A floor-standing robot of about 700 kg rests on this plate, which ties it to four M20 floor anchors on a 690 mm circle, the first at 22.5° and the others every 90° from there. About the same vertical axis, with 0° forward, the robot stands on a flat steel ring, 564 mm outside and 440 mm inside, held by six M12 screws on a 520 mm circle at ±50°, ±90° and ±130°; their ends reach 23 mm below the ring. A crash can tilt the robot with 8 kN m, the workshop floor is dusty and sometimes oily, and 200 plates are needed a year.

The plate has to spread a tilting load between two bolt circles, so a flat piece is enough. I cut it by laser from mild steel S235, then drill and tap it in a jig.

It is an octagon, 700 mm across flats, turned so that the anchors lie toward four of its corners. If it tips about one edge, the farthest anchor is 669 mm away and takes about 7 kN, which is little for an M20. Those holes are 22 mm.

The thickness is 25 mm, so the M12 screws have all of their 23 mm in thread, and the threads go right through. The middle is open to 440 mm, like the ring above. Nothing bears there, and the opening saves 30 kg.

CAD program (OpenSCAD, mm):

```openscad
// Foot plate.

$fn = 96;

PLATE_FLATS = 700;
PLATE_THICK = 25;
PLATE_HOLE = 440;
CORNER_R = 20;

FLOOR_BOLT_PCD = 690;
FLOOR_BOLT_CLEAR = 22;  // M20

FOOT_SCREW_RADIUS = 260;
FOOT_SCREW_SIZE = 12;   // M12, tapped through

eps = 1;

module foot_plate_outline() {
    offset(r = CORNER_R)
        rotate(22.5)
            circle(r = (PLATE_FLATS / 2 - CORNER_R) / cos(22.5), $fn = 8);
}

module drilled(d) {
    translate([0, 0, -eps])
        cylinder(d = d, h = PLATE_THICK + 2 * eps);
}

difference() {
    linear_extrude(PLATE_THICK)
        difference() {
            foot_plate_outline();
            circle(d = PLATE_HOLE, $fn = 360);
        }

    // FLOOR_BOLTS
    for (k = [0 : 3])
        rotate(22.5 + 90 * k)
            translate([FLOOR_BOLT_PCD / 2, 0, 0])
                drilled(FLOOR_BOLT_CLEAR);

    // FOOT_SCREWS
    for (a = [50, 90, 130], way = [1, -1])
        rotate(way * a)
            translate([FOOT_SCREW_RADIUS, 0, 0])
                drilled(FOOT_SCREW_SIZE);
}
```
